Background: a motor's rear bearing must slide as the shaft grows, but its aluminium housing would open round it when warm. This part is the bearing's seat. Depths run rearward from the mouth of the housing's bore.

- Housing: aluminium, bore 68, floor at 24 with a 40 mm hole; up to 80 °C.
- Bearing: 62 outside, 16 wide, at depth 3 to 19; 915 N radial. The housing is lowered over it at assembly.
- Wave washer behind the bearing: 61.2 x 52.3, 2.8 high when fitted, 120 N. It needs a floor.
- A circlip on the shaft, 39 across, turns behind the bearing.
- A brake body begins 0.5 in front of the housing's bore.
- Yearly need: 4,000.

Steel grows with the bearing, so the sliding fit lasts when the motor is warm. C45 tube is turned, with seat and bore in one chucking, and the bore is then ground.

The outside is 68.09. By 80 °C the housing outgrows it by 68 x 11.4 x 10^-6 x 60 = 0.047 mm, so about half the interference is left. The bore is made 62.04; pressing in closes it by about 0.02, which leaves a close slide.

A lip 2.2 thick at the rear gives the wave washer its floor at 21.8, just where the washer ends. The lip's hole is 51, inside the washer's 52.3 and well clear of the circlip.

The rear end of the outside tapers over 1.5 mm to start the press fit. A 1.5 mm lead at the mouth guides the housing over the bearing.

The part in CadQuery (millimetres):

```python
"""Bearing liner. The steel seat in which the rear bearing slides, with the wave washer's floor."""

import cadquery as cq

LEAD_IN = 0.5
FLANGE_T = 18
REAR_BEARING, REAR_BEARING_AT = (30, 62, 16, 40.3, 52), 145  # 6206
FRAME_AT, FRAME_L = FLANGE_T, 92
HOUSING_AT = FRAME_AT + FRAME_L
LINER_OUT = 68
LINER_FRONT = 32
LINER_LIP = 2.2
LINER_HOLE = 51
LINER_FIT = 0.09
REAR_WAVE = (61.2, 52.3, 0.7, 2.8)
WAVE_AT = REAR_BEARING_AT + REAR_BEARING[2]
LINER_BACK = WAVE_AT + REAR_WAVE[3] + LINER_LIP - HOUSING_AT


def section(points):
    """The closed profile of a turned shape, through (diameter, z)."""
    return cq.Workplane("XZ").polyline([(d / 2, z) for d, z in points]).close()


LINER_L, LINER_BORE = LINER_BACK - LINER_FRONT, REAR_BEARING[1] + 0.04  # the press fit closes the bore by 0.02
LINER_OUTSIDE = [(LINER_OUT + LINER_FIT - 1, 0), (LINER_OUT + LINER_FIT, LEAD_IN), (LINER_OUT + LINER_FIT, LINER_L - 1.5), (LINER_OUT + LINER_FIT - 1, LINER_L)]
LINER_INSIDE = [(LINER_BORE + 1.6, 0), (LINER_BORE, 1.5), (LINER_BORE, LINER_L - LINER_LIP), (LINER_HOLE, LINER_L - LINER_LIP), (LINER_HOLE, LINER_L)]

liner = section(LINER_OUTSIDE + LINER_INSIDE[::-1]).revolve(360, (0, 0, 0), (0, 1, 0))

result = liner
```
